When a hand press shuts, a microswitch between its cheeks starts the timer. Design the piece that holds the switch.

Datum: top of a cast ledge, on the axis of an upright adjusting screw; x to the rear, y sideways from the middle, z up, in mm.
- Two M4 threads in the ledge at (4, 20.5) and (19, 20.5). The ledge runs from x −30 to 29, between cheeks at y ±28.
- Switch: 27.8 × 15.9, 10.3 thick, centred on y = 0 at x −75, z 79, its long axis rising 35° to the rear. M3 holes at (11.1, −5.15) and (−11.1, 5.15) along and across it.
- It must shift 3 either way in x, and be locked from behind.
- Keep clear of the screw's ball foot, 22 across, and of two rocking plates with inner faces at y ±13, from 30 above the ledge.
- Load: the switch's own spring only. 400 a year.

The fixing points are beside the screw, while the switch sits ahead of it and higher, between two moving plates. One folded sheet joins them: DC01, 2 mm thick, laser cut, bent once and zinc plated. With hardly any load, 2 mm is for stiffness.

The upright lies against the switch's side, from y 5.15 to 7.15, well inside the plates' 13. It rises in front of the screw as a strip 13 mm wide, then slants forward to a pad at 35° with two 3.4 mm holes. Where the slant meets the pad it narrows to 4.1 mm. A newton from the switch, 35 mm off, bends that neck with only about 6 N/mm².

The foot is folded to the side and runs back along the ledge. It is 12 mm wide and starts at y 14.65, so it passes the ball foot with 3.6 mm to spare. Its two slots are 4.5 mm wide and 6 mm between end centres. That gives the 3 mm of setting each way, and the screws stay within reach from the rear.

The part in FreeCAD (millimetres):

```python
"""Switch bracket, drawn in side view: x to the rear, y up, z sideways; its foot is folded toward -z.

From the brief's datum: x here is its x + 137, y is its z + 223, and z is 5.15 less its y.
"""

import math

import FreeCAD as App
import Part
from FreeCAD import Vector

CLEAR = {3: 3.4, 4: 4.5, 6: 6.6}
LEDGE_Z = 223
SWITCH_AT, SWITCH_TILT, SWITCH_SETTING = (62, 302), 35, 3  # set by sliding its bracket along the ledge, from behind
SWITCH_SIZE, SWITCH_HOLES = (27.8, 10.3, 15.9), [(11.1, -5.15), (-11.1, 5.15)]  # V3 microswitch
SWITCH = App.Placement(Vector(*SWITCH_AT, 0), App.Rotation(Vector(0, 0, 1), SWITCH_TILT))  # in the side view
BRACKET_T, BRACKET_X, BRACKET_KNEE, BRACKET_REACH, BRACKET_FOOT = 2, (109, 122), 255, 21.5, (164, 12)
BRACKET_SCREWS = [(x, 20.5) for x in (141, 156)]

(x0, x1), (length, width, height), t = BRACKET_X, SWITCH_SIZE, BRACKET_T


def on_switch(x, y):
    return SWITCH.multVec(Vector(x, y, 0))


def corner(u, v):
    return on_switch(u * (length / 2 + 3), v * (height / 2 + 1.5))


outline = [Vector(x0, LEDGE_Z + 2 * t, 0), Vector(x1, LEDGE_Z + 2 * t, 0), Vector(x1, BRACKET_KNEE + x1 - x0, 0),
           corner(1, 1), corner(-1, 1), corner(-1, -1), corner(1, -1), Vector(x0, BRACKET_KNEE, 0)]
upright = Part.Face(Part.makePolygon(outline + outline[:1])).extrude(Vector(0, 0, -t))
# every corner but the two at the bend
corners = [e for e in upright.Edges if e.BoundBox.ZLength > t / 2 and e.CenterOfMass.y > LEDGE_Z + 2 * t + 1]
upright = upright.makeFillet(3, corners)
for x, y in SWITCH_HOLES:
    upright = upright.cut(Part.makeCylinder(CLEAR[3] / 2, 3 * t, on_switch(x, y) - Vector(0, 0, 2 * t)))


def bend_point(y, z):
    return Vector(x0, y, z)


def bend_middle(radius):
    d = radius * math.sqrt(0.5)
    return bend_point(LEDGE_Z + 2 * t - d, -2 * t + d)


p = [
    bend_point(BRACKET_KNEE - 5, 0),
    bend_point(LEDGE_Z + 2 * t, 0),
    bend_point(LEDGE_Z, -2 * t),
    bend_point(LEDGE_Z, -BRACKET_REACH),
    bend_point(LEDGE_Z + t, -BRACKET_REACH),
    bend_point(LEDGE_Z + t, -2 * t),
    bend_point(LEDGE_Z + 2 * t, -t),
    bend_point(BRACKET_KNEE - 5, -t),
]
profile = [
    Part.LineSegment(p[0], p[1]),
    Part.Arc(p[1], bend_middle(2 * t), p[2]),
    Part.LineSegment(p[2], p[3]),
    Part.LineSegment(p[3], p[4]),
    Part.LineSegment(p[4], p[5]),
    Part.Arc(p[5], bend_middle(t), p[6]),
    Part.LineSegment(p[6], p[7]),
    Part.LineSegment(p[7], p[0]),
]
bend = Part.Face(Part.Wire([g.toShape() for g in profile])).extrude(Vector(x1 - x0, 0, 0))


def slot(x, z):
    """A screw slot through the foot, long in x."""
    s, r = SWITCH_SETTING, CLEAR[4] / 2
    a, b = Vector(x - s, LEDGE_Z, z - r), Vector(x + s, LEDGE_Z, z - r)
    c, d = Vector(x + s, LEDGE_Z, z + r), Vector(x - s, LEDGE_Z, z + r)
    edges = [
        Part.LineSegment(a, b),
        Part.Arc(b, Vector(x + s + r, LEDGE_Z, z), c),
        Part.LineSegment(c, d),
        Part.Arc(d, Vector(x - s - r, LEDGE_Z, z), a),
    ]
    return Part.Face(Part.Wire([g.toShape() for g in edges])).extrude(Vector(0, t, 0))


foot = Part.makeBox(BRACKET_FOOT[0] - x1, t, BRACKET_FOOT[1], Vector(x1, LEDGE_Z, -BRACKET_REACH))
for x, y in BRACKET_SCREWS:
    foot = foot.cut(slot(x, width / 2 - y))

result = upright.fuse(bend).fuse(foot).removeSplitter()
Part.show(result)
```
